- Needed: 1,000 a year of the guide on which a small dispensing head travels, inside a slim hollow aluminium arm.
- The head's plastic slider runs 186 mm along it and needs 206 mm free between the seats.
- Seats: 3 mm long at the front, 5 mm at the rear. The rear one has an M2 thread at the middle of its length.
- Load: head and tubing, 0.11 kg, hanging 17 mm to one side. This guide alone must stop the head from swinging round.
- Height available: 8 mm, between the two runs of a belt.
- Speed 160 mm/s, dry, with splashes of buffer possible.
- The arm warms and cools between 0 and 40 °C; the guide must not buckle.

The offset load twists the guide with 1.1 N x 17 mm = 19 N mm. On a single round rod the slider would simply turn, and 8 mm leaves little height for a second rod. A square bar takes the twist on its flats.

Bright-drawn 5 mm square bar in 303 stainless is straight and smooth enough as bought, so the part is sawn to 214 mm, drilled, tumbled and passivated. At mid-span it sags 1.1 x 206³ / (48 x 193,000 x 52) = 0.02 mm.

One 2.4 mm hole, 2.5 mm from the rear end, takes the M2 screw that clamps that end flat on its seat and fixes the bar's angle. The front end has no hole: it lies free in its seat, so the arm can grow along it without bending it. The corners are rounded by 0.3 mm.

CAD program (build123d, mm):

```python
"""Y rail."""

import math
from build123d import *

UP = (0, 0, 1)
RIGHT = (1, 0, 0)
LEFT = (-1, 0, 0)
BACK = (0, 1, 0)
CUT = Mode.SUBTRACT
RAIL = 5
RAIL_R = 0.3
Y_SEATS = (-126, 80)
SEAT_L = 3
RAIL_TAIL, RAIL_HOLE = 5, 2.4  # an M2 screw clamps its rear end flat on the seat; the front end is free to grow


def rect(x0, x1, y0, y1, r=0, mode=Mode.ADD):
    """A rectangle between its edges, in the open sketch."""
    with Locations(((x0 + x1) / 2, (y0 + y1) / 2)):
        if r:
            RectangleRounded(abs(x1 - x0), abs(y1 - y0), r, mode=mode)
        else:
            Rectangle(abs(x1 - x0), abs(y1 - y0), mode=mode)


def block(x0, x1, y0, y1, z0, z1, draft=0, r=0, mode=Mode.ADD):
    """A pad or pocket that starts at z0 and narrows by its draft toward z1."""
    with BuildSketch(Plane.XY.offset(z0), mode=Mode.PRIVATE) as section:
        rect(x0, x1, y0, y1, r)
    extrude(section.sketch, abs(z1 - z0), dir=(0, 0, z1 - z0), taper=draft, mode=mode)


def boss(start, way, d, length, draft=0, mode=Mode.ADD):
    """A round pad that narrows by its draft along way."""
    with Locations(at(start, way)):
        if draft:
            Cone(d / 2, d / 2 - length * tan(draft), length, align=(None, None, Align.MIN), mode=mode)
        else:
            Cylinder(d / 2, length, align=(None, None, Align.MIN), mode=mode)


def bore(start, way, d, depth, draft=0):
    boss(start, way, d, depth, draft, CUT)


def at(point, way=UP, across=None):
    """A place whose z points along way."""
    return Plane(point, x_dir=across or (BACK if abs(Vector(way).X) > 0.9 else RIGHT), z_dir=way).location


def tan(degrees):
    return math.tan(math.radians(degrees))


RAIL_L = SEAT_L + Y_SEATS[1] - Y_SEATS[0] + RAIL_TAIL

with BuildPart() as rail:
    block(-RAIL / 2, RAIL / 2, -RAIL / 2, RAIL / 2, 0, RAIL_L, r=RAIL_R)
    bore((RAIL / 2, 0, RAIL_L - RAIL_TAIL / 2), LEFT, RAIL_HOLE, RAIL)

result = rail.part
```
